Closing the rear of a servomotor, this part enters a housing bore of 57 mm, is held by four M4 tie rods on a 77 mm circle at 30, 120, 210 and 300°, and, measured inward from the housing's end, carries a floating bearing 12 x 28 x 8 mm whose inner face lies at 36 mm, with a spring washer 1.4 mm high behind it. A resolver stator, with a rim 36.8 mm across and 4 mm thick and a body 34 mm across and 16 mm long, seats at 24.5 mm, must be turned to its zero from outside and then locked, and needs a removable cover. Signal leads leave through a 14 mm hole in the top of the housing at 12.8 mm and are already in place when the part slides in, power leads leave at 40.5 mm, an earth lead ends here, and the 400 a year must keep out dust and jets.

Bearing and resolver must share one axis, so one turned piece of 6061-T6 holds both. The bearing slides in a 28.01 mm seat, in a boss 36 mm across; a 2.1 mm web parts it from the resolver.

From outside, a cup 51 mm wide, reaching 21 mm into the housing, gives room to turn the resolver. Three M3 threads on a 42.6 mm circle take cleats that lock its rim. A fourth takes the earth screw, on the inner side.

The spigot is 29 mm long and so ends before the power leads. A slot 18 mm wide, open to the front, lets it slide past the signal leads. The slot starts 5 mm in, leaving a whole ring of metal for the O-ring groove.

Four ears carry the tie rods, so the flange needs to be only 73 mm across. The cover bears on metal at the rim, around a 0.8 mm recess that squeezes a 1 mm gasket by a fifth.

The part in CadQuery (millimetres):

```python
"""Rear shield."""

import math
import cadquery as cq

CLEAR = {3: 3.4, 4: 4.5, 5: 5.5, 6: 6.6}  # ISO 273 clearance holes
PILOT_PLAY, LEAD = 0.04, 0.5  # off a spigot, and the usual lead-in
EDGE_BREAK = 0.3  # on the milled outlines that a hand meets
CLOSE_PLAY = 0.02  # round the resolver's rim, on diameter
RING_SLOT = 2.15
RING_SINK = 2.4
REAR_BEARING_OD, REAR_BEARING_WIDTH = 28, 8  # 6001
WAVE_HIGH = 1.4
ROD_PCD = 77
ROD_ANGLE = 30
REAR_BORE = 57
REAR_FLANGE_D, REAR_FLANGE_T, EAR_R, EAR_BLEND = 73, 4, 4.2, 3.5
REAR_L, CUP_D, CUP_FLOOR, REAR_WEB_D = 36, 51, 21, 22
REAR_SPIGOT_L, REAR_BOSS_D = 29, 36  # the spigot ends short of the power leads' hole; the earth lead lies round the boss
REAR_SEAT_D = REAR_BEARING_OD + 0.01  # the bearing slides in it under its wave washer
RESOLVER_D = 36.8
RESOLVER_SEAT = 24.5
CLEAT_PCD = 42.6
CLEAT_ANGLE = 30
SMALL_THREAD_D = 3
EARTH_XY = (22, 0)  # its lug points along the bore's wall
LEAD_SLOT_W, LEAD_SLOT_FROM, LEAD_SLOT_FLOOR, LEAD_SLOT_R = 18, 5, 20, 5.5  # open to the front, so the shield slides past the signal leads
LID_D = 69
LID_PCD = 61
LID_SEAT = -6
GASKET_T = 1
GASKET_ROOM_D = 56
SQUEEZED = 0.8
GASKET_SEAT = LID_SEAT + SQUEEZED * GASKET_T
REAR_SHIELD_D = 90  # the bar, before the ears are milled
REAR_FLOOR = REAR_L - REAR_BEARING_WIDTH - WAVE_HIGH


def polar(radius, angle):
    return radius * math.cos(math.radians(angle)), radius * math.sin(math.radians(angle))


def rear_flange_outline():
    """The round flange with its four ears, blended into the rim."""
    rim, ear = REAR_FLANGE_D / 2, ROD_PCD / 2
    # the blend's centre, seen from the flange's centre with the ear on +x
    to_blend, ear_to_blend = rim + EAR_BLEND, EAR_R + EAR_BLEND
    swing = math.degrees(math.acos((to_blend**2 + ear**2 - ear_to_blend**2) / (2 * to_blend * ear)))
    x, y = polar(to_blend, swing)
    # where the blend meets the ear
    x, y = ear + (x - ear) * EAR_R / ear_to_blend, y * EAR_R / ear_to_blend
    meet_r, meet_angle = math.hypot(x, y), math.degrees(math.atan2(y, x))

    outline = cq.Workplane("XY").moveTo(*polar(rim, ROD_ANGLE + swing))
    for i in range(1, 5):
        angle = ROD_ANGLE + 90 * i
        outline = (
            outline.threePointArc(polar(rim, angle - 45), polar(rim, angle - swing))
            .tangentArcPoint(polar(meet_r, angle - meet_angle), relative=False)
            .threePointArc(polar(ear + EAR_R, angle), polar(meet_r, angle + meet_angle))
            .tangentArcPoint(polar(rim, angle + swing), relative=False)
        )
    return outline.close()


# the turned piece
shield = (
    cq.Workplane("XZ")
    .moveTo(CUP_D / 2, CUP_FLOOR)
    .vLineTo(GASKET_SEAT + 0.2)
    .line(0.2, -0.2)
    .hLineTo(GASKET_ROOM_D / 2)
    .vLineTo(LID_SEAT)
    .hLineTo(LID_D / 2 - 0.3)
    .line(0.3, 0.3)
    .vLineTo(-REAR_FLANGE_T)
    .hLineTo(REAR_SHIELD_D / 2)
    .vLineTo(0)
    .hLineTo((REAR_BORE - PILOT_PLAY) / 2)
    .vLineTo(REAR_SPIGOT_L - 0.8)
    .line(-0.8, 0.8)
    .hLineTo(REAR_BOSS_D / 2 + LEAD)
    .tangentArcPoint((-LEAD, LEAD))
    .vLineTo(REAR_L - 0.8)
    .line(-0.8, 0.8)
    .hLineTo(REAR_SEAT_D / 2 + LEAD)
    .line(-LEAD, -LEAD)
    .vLineTo(REAR_FLOOR)
    .hLineTo(REAR_WEB_D / 2)
    .vLineTo(RESOLVER_SEAT)
    .hLineTo((RESOLVER_D + CLOSE_PLAY) / 2)
    .vLineTo(CUP_FLOOR + 0.3)
    .line(0.3, -0.3)
    .close()
    .revolve(360, (0, 0, 0), (0, 1, 0))
)

# the sealing ring's groove
ring_groove = (
    cq.Workplane("XY", origin=(0, 0, 1))
    .circle(REAR_BORE / 2 + 0.1)
    .circle((REAR_BORE - RING_SINK) / 2)
    .extrude(RING_SLOT)
)
shield = shield.cut(ring_groove)

# the milled flange
shield = (
    shield.intersect(rear_flange_outline().extrude(2 * REAR_L, both=True))
    .edges("%CIRCLE")
    .filter(lambda e: math.hypot(e.positionAt(0.5).x, e.positionAt(0.5).y) > (LID_D + REAR_FLANGE_D) / 4)
    .chamfer(EDGE_BREAK)
)

shield = (
    shield.copyWorkplane(cq.Workplane("XY"))
    .polarArray(ROD_PCD / 2, ROD_ANGLE, 360, 4)
    .hole(CLEAR[4])
    .polarArray(LID_PCD / 2, 45, 360, 4)
    .hole(SMALL_THREAD_D, -LID_SEAT)  # through the flange, outside both seals
    .copyWorkplane(cq.Workplane("XY", origin=(0, 0, REAR_SPIGOT_L)))
    .polarArray(CLEAT_PCD / 2, CLEAT_ANGLE, 360, 3)
    .hole(SMALL_THREAD_D, REAR_SPIGOT_L - CUP_FLOOR)
    .pushPoints([EARTH_XY])
    .hole(SMALL_THREAD_D, REAR_SPIGOT_L - CUP_FLOOR)
)

lead_slot = (
    cq.Workplane("XY")
    .box(LEAD_SLOT_W, REAR_BORE / 2, REAR_L, centered=(True, False, False))
    .edges("|Y")
    .fillet(LEAD_SLOT_R)
    .translate((0, LEAD_SLOT_FLOOR, LEAD_SLOT_FROM))
)

result = shield.cut(lead_slot)
```
